This shaft carries one driven wheel of a 25 kg sewer crawler and brings the torque out through the hull's seals. Stations run outward from the crawler's centre plane. A bevel wheel sits at 9 to 31 mm and a spur gear at 31 to 39 mm, both with 15 mm bores and 5 mm keyways. A spacer follows to 43 mm. Two 15 × 32 × 9 bearings start at 43 and 61 mm with a spacer between, and two seals for a 17 mm shaft fill 71.5 to 83.5 mm. The wheel's hub, bored 15 mm with a 5 mm keyway, sits at 87 to 113 mm. Each end has a clamping washer, with an M5 screw inside and an M8 outside. The shaft is fitted from outside after the bearings, and the seals follow it. Peak torque is 14 N·m at up to 51 rpm. The tyre may carry 123 N at 116 mm, and 90 N sideways at its 100 mm radius. The outer end runs in gritty sewage. Yearly need: 400.

Grit and sewage reach the seal lips, so the shaft needs a hard surface that does not rust. I turn it from 420 stainless, which can be hardened, and grind the seal land.

The land is 17 mm in diameter, from 70 to 87 mm. Its inner shoulder bears on the outer bearing and its outer one stops the hub. The wheel end is 2 mm smaller, so the seals slide over its keyway before they meet the land. The land's outer edge, though, has only a 0.4 mm chamfer at 45°, which starts at 16.2 mm: a seal lip, smaller than the land until it is stretched, can catch there and be cut. A full lead-in cone would eat the shoulder that stops the hub, so both seals go on, greased, over a smooth fitting sleeve before the wheel's key is in. The sleeve is 15 mm inside and 17.4 mm outside, and its nose tapers to 14 mm beyond the shaft's end. Its countersunk mouth laps over the chamfer, so each lip steps down 0.2 mm onto the land and meets no edge. The sleeve is then drawn off. It is a workshop tool, so the model below has only the shaft.

The wheel's keyway is a weak place. Taking only the 12 mm core left beside it, 14 N·m gives 41 MPa in torsion, and 123 N on a 29 mm lever together with 90 N on a 100 mm one gives 74 MPa in bending.

One long keyway, open at the inner end, serves both gears. The shaft ends 0.8 mm short of the bevel wheel's face and 0.5 mm short of the hub's, so each washer clamps the stack and not the shaft.

The model, in OpenSCAD:

```openscad
// Drive axle.

$fn = 96;

PITCH = [[5, 0.8], [8, 1.25]];  // ISO 261 coarse
SLIP = 0.04;
SEAT = 0.01;
LEAD = 0.5;  // lead-in chamfer
AXLE_D = 15;
AXLE_LAND_D = 17;
AXLE_SHOULDER = 87;
AXLE_END = 113;
AXLE_BEARING = [15, 32, 9];  // 6002
AXLE_BEARINGS_AT = [43, 61];
AXLE_COLLAR = AXLE_BEARINGS_AT[1] + AXLE_BEARING[2];
AXLE_KEY = 5;  // DIN 6885
WHEEL_KEY_AT = 87.5;
WHEEL_KEY_L = 14;
GEAR_KEYWAY_END = 42.5;
KEYWAY = 3;  // DIN 6885 depth in shaft
BEVEL_FRONT = 9;
AXLE_TAPS = [10, 11.5];

inner_end = BEVEL_FRONT + 0.8;
outer_end = AXLE_END - 0.5;
eps = 0.01;

// Round stock with its outside corners chamfered.
module shaft() {
    slip_r = (AXLE_D - SLIP) / 2;
    seat_r = (AXLE_D + SEAT) / 2;
    land_r = AXLE_LAND_D / 2;
    collar_lead = min(LEAD, (land_r - seat_r) * 2 / 5);
    shoulder_lead = min(LEAD, (land_r - slip_r) * 2 / 5);

    rotate_extrude()
        polygon([
            [0, inner_end],
            [slip_r - LEAD, inner_end],
            [slip_r, inner_end + LEAD],
            [slip_r, AXLE_BEARINGS_AT[0]],
            [seat_r, AXLE_BEARINGS_AT[0]],
            [seat_r, AXLE_COLLAR],
            [land_r - collar_lead, AXLE_COLLAR],
            [land_r, AXLE_COLLAR + collar_lead],
            [land_r, AXLE_SHOULDER - shoulder_lead],
            [land_r - shoulder_lead, AXLE_SHOULDER],
            [slip_r, AXLE_SHOULDER],  // the seals go on over a fitting sleeve
            [slip_r, outer_end - LEAD],
            [slip_r - LEAD, outer_end],
            [0, outer_end]
        ]);
}

// A blind thread along +z with its tapping hole two pitches deeper.
module tap(size, depth) {
    pitch = lookup(size, PITCH);
    translate([0, 0, -eps])
        cylinder(d = size, h = depth + eps);
    cylinder(d = size - pitch, h = depth + 2 * pitch);
}

// A DIN 6885 keyway on the +x side of a shaft along z.
module shaft_keyway(d, key, z0, z1) {
    translate([d / 2 - KEYWAY, 0, 0])
        rotate([90, 0, 90])
            linear_extrude(d / 2 + KEYWAY)
                hull()
                    for (z = [z0 + key / 2, z1 - key / 2])
                        translate([0, z])
                            circle(d = key);
}

difference() {
    shaft();
    shaft_keyway(AXLE_D, AXLE_KEY, inner_end - AXLE_KEY, GEAR_KEYWAY_END);
    shaft_keyway(AXLE_D, AXLE_KEY, WHEEL_KEY_AT, WHEEL_KEY_AT + WHEEL_KEY_L);
    translate([0, 0, inner_end])
        tap(5, AXLE_TAPS[0]);
    translate([0, 0, outer_end])
        rotate([180, 0, 0])
            tap(8, AXLE_TAPS[1]);
}
```
